- Carries one finger of an air gripper and ties it to its guide shafts and piston rod. The same part serves both sides, one turned over about x.
- Datum: centre of the inner face; y points out to the finger.
- Own shafts, 9.485 mm, at (x, z) = (−17.8, 11.4) and (17.8, −11.4), tapped M5 in the end. The first has rack teeth and must not turn: its end is an 8.5 mm spigot, 1.6 mm long, with a flat 3.6 mm from the axis toward −z.
- Piston rod, 7.96 mm, on the centre, tapped M4; its 7 mm spigot, 2 mm long, has a flat 2.9 mm from the axis toward −z.
- The other jaw's shafts slide past at the two remaining corners, reaching y = 17.7.
- Fingers: M5 screws, 5 mm dowels. Sensor target: M3 screws on +z.
- Load: 200 N along y, 152 mm out in x; this swings the jaw up to 0.3 mm.
- Mounting plates may lie at x = −25.4 and z = ±19.05.
- 1,200 a year.

A finger load of 200 N at 152 mm puts 30.4 N m into two shafts, so their sockets decide the jaw's thickness. Each is 12.5 mm deep and 0.025 mm tight. With a 2.3 mm web and a 3.6 mm counterbore for a low screw head, that makes 18.4 mm. At the rack shaft the pressure from its 15.2 N m stays under 100 MPa, which 6061-T6 bears.

The jaw is milled from bar, with sockets and through holes bored in one set-up from the inner face, so that the shafts stand parallel. D-shaped pockets end the rack and rod sockets. The rack's flat has no play, to hold its teeth square; the rod's has 0.15 mm, as it only stops the rod from spinning.

At 50 × 37.3 mm the jaw stays 0.4 mm inside the mounting planes, more than its swing. The other shafts pass through 10.2 mm holes. Four M5 threads and two dowel holes fill the space left on the finger face.

CAD program (CadQuery, mm):

```python
"""Jaw. The inner face lies on y = 0. Both jaws are this piece, one turned over."""

import math
import cadquery as cq

WIDTH = 50.8
HEIGHT = 38.1
JAW_L = 18.4
EDGE_BREAK = 0.2
LEAD = 0.3  # lead-in of bores
SMALL_LEAD = 0.2  # on narrow lands
DRILL_POINT = 118
PITCH = {3: 0.5, 4: 0.7, 5: 0.8}  # ISO metric coarse
THREAD_MOUTH = 0.15  # countersink beyond the major diameter
GUIDE_X = 17.8
GUIDE_Z = 11.4
GUIDES = [(sx * GUIDE_X, sz * GUIDE_Z) for sx, sz in ((-1, 1), (1, 1), (1, -1), (-1, -1))]
RACK_AT, PLAIN_AT = OWN_GUIDES = GUIDES[0::2]
OTHER_GUIDES = GUIDES[1::2]
BUSH_BORE = 9.525  # 3/8 inch, of the sintered bushes in the gripper's body that the shafts run in
SHAFT_D = BUSH_BORE - 0.04  # running fit, ground; the play also takes up the spread that their press fit gives a jaw's two shafts
RACK_SPIGOT = dict(d=8.5, length=1.6, flat=3.6)
RACK_KEY = dict(d=9.2, depth=1.5, flat=RACK_SPIGOT["flat"])  # no play: the teeth stand square to the pinion
ROD_SPIGOT = dict(d=7, length=2, flat=2.9)
ROD_KEY = dict(d=7.7, depth=1.8, flat=ROD_SPIGOT["flat"] + 0.15)  # it only keeps the rod from spinning with its screw
KEY_CORNER = 2.1
SOCKET_D, SOCKET_DEPTH = SHAFT_D - 0.025, 12.5  # press fit: it carries the finger's moment without rocking, and holds three times its screw's torque
PILOT_D, PILOT_DEPTH = 8, 5.5  # it centres the rod
SENSOR_THREAD = 3
TARGET_DEPTH = 4.5  # the target's screws go in 3.5 at most, clear of the shaft below
TARGET_HOLES = [(22.4, y) for y in (3.2, 9.6)]
REAM_STOCK = 0.2
REAM_RUNOUT = 0.5
JAW_UNDER = 0.4  # its sides clear a plate that the body is screwed to; the full force on the longest finger takes 0.3 of it
JAW_W, JAW_H = WIDTH - 2 * JAW_UNDER, HEIGHT - 2 * JAW_UNDER
CLEARANCE_D = 10.2  # for the other jaw's shafts
SHAFT_SCREW_HOLE = (5.5, 9, 3.6)  # hole, counterbore, its depth
ROD_SCREW_HOLE = (4.5, 8, 10)
FINGER_THREAD, FINGER_DEPTH = 5, 10  # finger mount: M5 threads, and H7 holes for ISO 8734 dowels
FINGER_X, FINGER_Z = 21, 11.1
FINGER_SCREWS = [(-FINGER_X, 0), (0, FINGER_Z), (FINGER_X, 0), (0, -FINGER_Z)]
FINGER_DOWEL_D, FINGER_DOWEL_DEPTH, FINGER_DOWEL_X = 5, 8, 12.7
FINGER_DOWELS = [(-FINGER_DOWEL_X, 0), (FINGER_DOWEL_X, 0)]


def core(d):
    """Tap drill of a metric thread."""
    return round(d - PITCH[d], 2)


def drilled_depth(d, depth):
    """Full-diameter depth of the tap drill under a thread."""
    return depth + 1.6 * PITCH[d]


def point(d):
    """Length of a drill's point."""
    return d / 2 / math.tan(math.radians(DRILL_POINT / 2))


def turned(*corners):
    """A solid of revolution about z through (diameter, z) corners."""
    profile = cq.Workplane("XZ").polyline([(d / 2, z) for d, z in corners]).close()
    return profile.revolve(360, (0, 0, 0), (0, 1, 0))


def drilled(d, depth):
    return turned((0, 0), (d, 0), (d, -depth), (0, -depth - point(d)))


def bored(d, depth, lead=LEAD):
    return turned((0, 0), (d + 2 * lead, 0), (d, -lead), (d, -depth), (0, -depth))


def tapped(d, depth):
    end = drilled_depth(d, depth)
    return turned((0, 0), (d + 2 * THREAD_MOUTH, 0), (d, -THREAD_MOUTH), (d, -depth), (core(d), -depth), (core(d), -end), (0, -end - point(core(d))))


def reamed(d, depth):
    pilot, end = d - REAM_STOCK, depth + REAM_RUNOUT
    return turned((0, 0), (d + 2 * SMALL_LEAD, 0), (d, -SMALL_LEAD), (d, -depth), (pilot, -depth), (pilot, -end), (0, -end - point(pilot)))


def sink(body, tool, way, places):
    """Cuts a hole's shape at each place in a face that looks along way."""
    for place in places:
        body = body.cut(tool.val().moved(cq.Location(cq.Plane(origin=place, normal=way))))
    return body


def key_pocket(key, depth):
    """The D-shaped pocket for a spigot, from a jaw's inner face along +y, its flat toward -z."""
    outline = (
        cq.Sketch()
        .circle(key["d"] / 2)
        .push([(0, -key["flat"] - key["d"] / 2)])
        .rect(key["d"], key["d"], mode="s")
        .reset()
        .vertices("<Y")
        .fillet(KEY_CORNER)
        .reset()
    )
    return cq.Workplane("XZ").placeSketch(outline).extrude(-depth)


inward, outward = (0, -1, 0), (0, 1, 0)
jaw = cq.Workplane("XY").box(JAW_W, JAW_L, JAW_H, centered=(True, False, True)).edges().chamfer(EDGE_BREAK)

# Sockets for its own shafts and rod; those of rack shaft and rod end in key pockets
jaw = sink(jaw, bored(SOCKET_D, SOCKET_DEPTH), inward, [(PLAIN_AT[0], 0, PLAIN_AT[1])])
for (x, z), d, depth, key in ((RACK_AT, SOCKET_D, SOCKET_DEPTH, RACK_KEY), ((0, 0), PILOT_D, PILOT_DEPTH, ROD_KEY)):
    jaw = sink(jaw, bored(d, depth - key["depth"]), inward, [(x, 0, z)])
    jaw = jaw.cut(key_pocket(key, depth).translate((x, 0, z)))

# Clearance for the other jaw's shafts
jaw = sink(jaw, bored(CLEARANCE_D, JAW_L), inward, [(x, 0, z) for x, z in OTHER_GUIDES])
jaw = sink(jaw, bored(CLEARANCE_D, JAW_L, THREAD_MOUTH), outward, [(x, JAW_L, z) for x, z in OTHER_GUIDES])

# Counterbored screw holes
for (hole, counterbore, depth), places in ((SHAFT_SCREW_HOLE, OWN_GUIDES), (ROD_SCREW_HOLE, [(0, 0)])):
    jaw = sink(jaw, bored(counterbore, depth, THREAD_MOUTH), outward, [(x, JAW_L, z) for x, z in places])
    jaw = sink(jaw, drilled(hole, JAW_L), outward, [(x, JAW_L, z) for x, z in places])

# Finger mount and sensor target
jaw = sink(jaw, tapped(FINGER_THREAD, FINGER_DEPTH), outward, [(x, JAW_L, z) for x, z in FINGER_SCREWS])
jaw = sink(jaw, reamed(FINGER_DOWEL_D, FINGER_DOWEL_DEPTH), outward, [(x, JAW_L, z) for x, z in FINGER_DOWELS])
jaw = sink(jaw, tapped(SENSOR_THREAD, TARGET_DEPTH), (0, 0, 1), [(x, y, JAW_H / 2) for x, y in TARGET_HOLES])

result = jaw
```
